We need a holder for a 0.38 kg camera that looks straight down through a horizontal shelf. From a datum where the lens axis meets the shelf's top, with y rearward, the camera's flat mounting face is at y -36 and its body spans 22.5 to 64.5 mm in height. The face has one 1/4-20 socket, 5.5 mm deep, at x 10 and 43.5 mm up; the camera's mass centre is about 37 mm behind it. The shelf offers two M4 threads at x -6 and 26, y -51, and its front edge is at y -62. The holder sits in a dark chamber and must not shine. Quantity: 500 a year.

A vertical face above a horizontal shelf asks for an angle. One bend in laser-cut 1.5 mm DC01 makes it, coated matt black.

Sheet thickness also suits the shallow socket. A stock 1/4 inch (6.35 mm) screw passes through 1.5 mm and enters 4.85 mm, 0.65 mm short of the bottom, so it clamps before it bottoms.

The upright is 50 mm wide and 58 mm high, and backs most of the camera's height, which steadies a body held by one screw. Its hole is 6.6 mm. The foot runs 24 mm forward, away from the camera, so both M4 screws can be reached from above. It ends 2 mm inside the shelf's edge.

The camera's weight bends the angle by 3.7 x 37 = 137 N mm. Over 50 mm of sheet that is 137/(50 x 1.5²/6) = 7 MPa.

CAD program (CadQuery, mm):

```python
"""Camera bracket. Its origin is on the shelf's top, at x 10, y -36 from the lens axis."""

import cadquery as cq

T = 1.5
M4_CLEAR = 4.5
BRACKET_W, BRACKET_H, BRACKET_FOOT = 50, 58, 24
SIDES = (-1, 1)

BRACKET_SCREWS = [(s * 16, -15) for s in SIDES]
TRIPOD = (0, 45 - T)  # 1/4-20 UNC

# A strip of sheet that is bent at the corner
bracket = (
    cq.Workplane("YZ")
    .moveTo(-BRACKET_FOOT, 0)
    .lineTo(-2 * T, 0)
    .tangentArcPoint((0, 2 * T), relative=False)
    .lineTo(0, BRACKET_H)
    .lineTo(-T, BRACKET_H)
    .lineTo(-T, 2 * T)
    .tangentArcPoint((-2 * T, T), relative=False)
    .lineTo(-BRACKET_FOOT, T)
    .close()
    .extrude(BRACKET_W / 2, both=True)
)

result = (
    bracket
    .copyWorkplane(cq.Workplane("XY", origin=(0, 0, T)))
    .pushPoints(BRACKET_SCREWS)
    .hole(M4_CLEAR, 7)
    .copyWorkplane(cq.Workplane("XZ", origin=(0, -T, 0)))
    .pushPoints([TRIPOD])
    .hole(6.6, 7)
)
```
